A crawler's 2 kg camera head turns on a spindle that this hub must carry and seal against water at 10 m depth, with the head's weight acting about 95 mm ahead of the mounting plate. Measured back from that plate's front face, the plate is 17 mm thick with a 46 mm bore and four M3 threads on a 53 mm circle; a bezel with a 63 mm hole covers its first 6 mm forward, the head's rear face turns 13 mm forward, and a gear wheel begins 19 mm back. The spindle is 28 mm in diameter up to the datum and 25 mm behind it, where it takes two 25 x 37 x 7 bearings with a 0.2 mm shim between their outer rings, and a nut up to 32 mm in diameter clamps their inner rings from behind; 120 hubs are needed a year.

Bearing seat, spigot and seal seat must share one axis, which makes this a lathe part. 6061-T6 is enough, black anodised.

- The 62 mm collar reaches 11 mm forward, leaving 2 mm to the turning head. A 28 x 38 x 7 lip seal fills its front, ahead of a 4 mm shoulder with a 32 mm bore. An ordinary one misses the depth: it is rated for about 0.5 bar, and 10 m of water press with 1000 x 9.81 x 10 = 98,100 Pa, or 0.98 bar. So the hub takes a pressure-rated lip seal of this size, with a short, stiff lip and a rating of 3 bar. Its lip faces the water, which presses the seal onto the shoulder.
- The bearings seat against that shoulder, inside the spigot, so they take no length of their own. A 39 x 1.6 mm groove holds a retaining ring behind them.
- The weight loads each bearing with about 2 x 9.81 x 102 / 7.2 = 278 N.
- The spigot is 18 mm long and stops 1 mm short of the gear. A 1.5 mm O-ring on it seals the plate's bore.
- Screw heads sink 5 mm into the collar, clear of the head, with 6 mm of metal left under them.

CAD program (CadQuery, mm):

```python
"""Pan hub; z runs back from the bezel's front face, so the plate's front face, the brief's datum, is at z = 6."""

import cadquery as cq

CLEAR = {2: 2.4, 2.5: 2.9, 3: 3.4, 4: 4.5, 5: 5.5, 6: 6.6, 8: 9}
COUNTERBORE = {2.5: 5, 3: 6, 4: 8, 5: 9.5}
GROOVE = {1: (1.3, 0.75), 1.5: (2.1, 1.15), 2: (2.6, 1.55)}  # width and depth for an O-ring cord

BEZEL_T = 6
PAN_COLLAR_D, PAN_HUB_D, PAN_HUB_SCREWS = 62, 46, (26.5, 45, 360, 4)


def ring_groove(r, z, cord):
    """Corners of an O-ring groove in a spigot of radius r, for an outline that runs toward +z."""
    width, depth = GROOVE[cord]
    return [(r, z - width / 2), (r - depth, z - width / 2), (r - depth, z + width / 2), (r, z + width / 2)]


PAN_BEARING_X, PAN_COLLAR_X, PAN_SHIM = 6, -5, 0.2  # the shim parts the outer rings, so that the nut takes the play out of the pair
PAN_CLIP, PAN_CLIP_GROOVE = (32.5, 39, 1.5), 1.6  # a spiral ring in the DIN 472 groove; a circlip's lugs would reach the inner ring and the nut
PAN_BEARING_END, HUB_R = PAN_BEARING_X + 14 + PAN_SHIM, PAN_HUB_D / 2 - 0.03
PAN_HUB = [
    (19, PAN_COLLAR_X + 0.5),
    (19 + 0.5, PAN_COLLAR_X),
    (PAN_COLLAR_D / 2 - 1, PAN_COLLAR_X),
    (PAN_COLLAR_D / 2, PAN_COLLAR_X + 1),
    (PAN_COLLAR_D / 2, BEZEL_T),
    (HUB_R, BEZEL_T),
    *ring_groove(HUB_R, 12, 1.5),
    (HUB_R, 24 - 0.8),
    (HUB_R - 0.8, 24),
    (18.5 + 0.5, 24),
    (18.5, 24 - 0.5),
    (18.5, PAN_BEARING_END + PAN_CLIP_GROOVE),
    (PAN_CLIP[1] / 2, PAN_BEARING_END + PAN_CLIP_GROOVE),
    (PAN_CLIP[1] / 2, PAN_BEARING_END),
    (18.5, PAN_BEARING_END),
    (18.5, PAN_BEARING_X),
    (16, PAN_BEARING_X),
    (16, 2),
    (19, 2),
]  # 6805 seats, DIN 472 groove, 28 x 38 x 7 seal rated for 3 bar, its lip toward the water

result = (
    cq.Workplane("XZ")
    .polyline(PAN_HUB)
    .close()
    .revolve(360, (0, 0, 0), (0, 1, 0))
    .faces("<Z")
    .workplane(origin=(0, 0, 0))
    .polarArray(*PAN_HUB_SCREWS)
    .cboreHole(CLEAR[3], COUNTERBORE[3], 5)
)
```
